Design the deck of a gantry dispenser's base. Datum: the middle of the deck, y toward the back.

- Below it: corner posts, each the outward quarter of a ring of 16 mm inner and 30 mm outer radius centred at (±210, ±248); end panels with outer faces at y = ±277 and side panels at x = ±239, all 8 mm thick. The posts are tapped M3 at 23 mm radius, 20° and 70° from the x direction. The panels are tapped M3 5 mm inside their outer faces, the end panels at x = ±52.5 and ±157.5, the side panels at y = 0 and ±186.
- On it: a work platform, 334 wide, from y = −222 to 76, tapped M4 at (±154, −208) and (±154, 62). Pockets in its underside lie between x = ±112 and ±160, from y = −135 to −21. Its sensors hang 21 mm below its underside, within x = ±125 and y = −15 to 45.
- Behind that: a socket bar, tapped M4 at (±216, 226) and (±216, 246), with a cable bush for a 7 mm hole at (−208, 240).
- Underneath: a cable socket at (−92, 224), its two M3 screws 42 apart in x.

It carries 5 kg of work. Two people lift the machine, so keep this part under 3 kg. Paste gets spilled on it. 100 a year.

A flat, visible deck with many holes suits 8 mm tooling plate in 6061-T6, milled in two set-ups and anodised. The outline is 480 × 556 mm with 30 mm corners, so it overhangs the panels by 1 mm.

Solid, it would weigh 5.7 kg. The platform covers the middle, so I open that to 284 × 256 mm. This clears the sensors and saves 1.6 kg. The platform still overlaps the deck by at least 20 mm all round. Beside the pockets in its underside it bears on 7 mm, which is enough for 5 kg.

The rest is pocketed from below to a 2.5 mm skin, which saves another 1.5 kg and leaves about 2.7 kg. Ribs and full-thickness bands stay where panels, platform, bar and socket are fixed. The top remains closed and easy to wipe.

Screws into posts and panels are M3 countersunk and lie flush. Platform and bar are held from below through 4.5 mm holes, so no heads show there. The upper edge has a 1.5 mm chamfer.

CAD program (build123d, mm):

```python
"""Top plate. x and y run from its middle; z = 0 is the bench, 106 below its underside."""

import itertools
import math
from build123d import *

RIGHT = (1, 0, 0)
BACK = (0, 1, 0)
UP = (0, 0, 1)
DOWN = (0, 0, -1)


def both(half, middle=0):
    return middle - half, middle + half


def row(first, pitch, count):
    return [first + pitch * k for k in range(count)]


def grid(x, y, z):
    """Every point that these coordinates give; each is one value or several."""
    return list(itertools.product(*(c if isinstance(c, (tuple, list)) else (c,) for c in (x, y, z))))


def circle_of(radius, angles, z=0):
    return [(radius * math.cos(math.radians(a)), radius * math.sin(math.radians(a)), z) for a in angles]


def at_level(points, axis, value):
    """The same points on another face."""
    return [tuple(value if k == "xyz".index(axis) else c for k, c in enumerate(p)) for p in points]


def moved(place, points):
    return [tuple((place * Pos(p)).position) for p in points]


CLEARANCE = {2: 2.4, 3: 3.4, 4: 4.5, 5: 5.5}
COUNTERSINK = 2.24  # ISO 10642 head, in thread diameters
BASE_W, BASE_D, BASE_R, PLATE_T, WALL_H, FOOT_H = 480, 556, 30, 8, 80, 18
FLOOR_Z = FOOT_H + PLATE_T
WALL_TOP = FLOOR_Z + WALL_H
DECK_Z = WALL_TOP + PLATE_T
CORNER_X, CORNER_Y = BASE_W / 2 - BASE_R, BASE_D / 2 - BASE_R
PANEL_SET_BACK = 1
PANEL_SCREW_IN = 5
PANEL_X, PANEL_Y = BASE_W / 2 - PANEL_SET_BACK, BASE_D / 2 - PANEL_SET_BACK
POST_SCREWS = circle_of(23, (20, 70))
POSTS = [Pos(sx * CORNER_X, sy * CORNER_Y, FLOOR_Z) * Rot(0, 0, turn) for sx, sy, turn in ((1, 1, 0), (-1, 1, 90), (-1, -1, 180), (1, -1, 270))]
END_PANEL_SCREWS, SIDE_PANEL_SCREWS = row(-157.5, 105, 4), row(-186, 186, 3)
RIM_SCREWS = grid(END_PANEL_SCREWS, both(PANEL_Y - PANEL_SCREW_IN), 0) + [p for post in POSTS for p in moved(post, POST_SCREWS)]
SIDE_SCREWS = grid(both(PANEL_X - PANEL_SCREW_IN), SIDE_PANEL_SCREWS, DECK_Z)
DECK_SOCKET = (-92, 224, WALL_TOP)
DECK_SOCKET_SCREWS = grid(both(21), 0, 0)
PLATFORM_SCREWS = grid(both(154), (-208, 62), DECK_Z)
BAR_SCREWS = grid(both(216), (226, 246), DECK_Z)
DOCK_HOLE = (-208, 240)
SKETCH_PLANES = {"x": lambda at: Plane.YZ.offset(at), "y": lambda at: Plane.XZ.offset(-at), "z": lambda at: Plane.XY.offset(at)}
FROM_FACE = (Align.CENTER, Align.CENTER, Align.MAX)


def block(x, y, z, r=0, axis="z", mode=Mode.ADD):
    """A box between limits, with its edges along one axis rounded."""
    span, u, v = dict(x=(x, y, z), y=(y, x, z), z=(z, x, y))[axis]
    pad(axis, span, [(sum(u) / 2, sum(v) / 2)], abs(u[1] - u[0]), abs(v[1] - v[0]), r, mode)


def cut(x, y, z, r=0, axis="z"):
    block(x, y, z, r, axis, Mode.SUBTRACT)


def pad(axis, span, centres, w, h, r=0, mode=Mode.ADD):
    """A pattern of rounded rectangles, or slots, extruded over span."""
    with BuildSketch(SKETCH_PLANES[axis](min(span))) as sketch:
        with Locations(*centres):
            if r >= min(w, h) / 2:
                SlotOverall(max(w, h), min(w, h), rotation=90 * (h > w))
            elif r:
                RectangleRounded(w, h, r)
            else:
                Rectangle(w, h)
    extrude(sketch.sketch, abs(span[1] - span[0]), dir=dict(x=RIGHT, y=BACK, z=UP)[axis], mode=mode)


def pockets(axis, span, us, vs, w, h, r):
    pad(axis, span, list(itertools.product(us, vs)), w, h, r, Mode.SUBTRACT)


def on_face(points, way):
    return Locations(*(Plane(p, z_dir=way) for p in points))


def hole(points, way, d, depth, mouth=0):
    with on_face(points, way):
        Cylinder(d / 2, depth, align=FROM_FACE, mode=Mode.SUBTRACT)
        if mouth:
            Cone(d / 2, mouth / 2, (mouth - d) / 2, align=FROM_FACE, mode=Mode.SUBTRACT)


def countersunk(points, way, m, depth):
    hole(points, way, CLEARANCE[m], depth, COUNTERSINK * m)


def break_edges(face, size):
    chamfer(face.outer_wire().edges(), size)


def shifted(points, *centres):
    return [p for centre in centres for p in moved(Pos(centre), points)]


with BuildPart() as part:
    block(both(BASE_W / 2), both(BASE_D / 2), (WALL_TOP, DECK_Z), BASE_R)
    break_edges(part.faces().sort_by(Axis.Z)[-1], 1.5)
    cut(both(142), (-200, 56), (WALL_TOP, DECK_Z), 12)  # opening under the platform
    skin = (WALL_TOP, DECK_Z - 2.5)  # pockets
    pockets("z", skin, row(-185, 74, 6), (107, 175), 69, 63, 8)
    pockets("z", skin, both(194), row(-212, 79, 4), 58, 74, 8)
    pockets("z", skin, row(-120, 80, 4), [-240], 75, 44, 8)
    countersunk(at_level(RIM_SCREWS, "z", DECK_Z) + SIDE_SCREWS, UP, 3, PLATE_T)
    hole(PLATFORM_SCREWS + BAR_SCREWS, UP, CLEARANCE[4], PLATE_T)
    hole([(*DOCK_HOLE, DECK_Z)], UP, 7, PLATE_T)
    hole(shifted(DECK_SOCKET_SCREWS, DECK_SOCKET), DOWN, 3, PLATE_T)

result = part.part
```
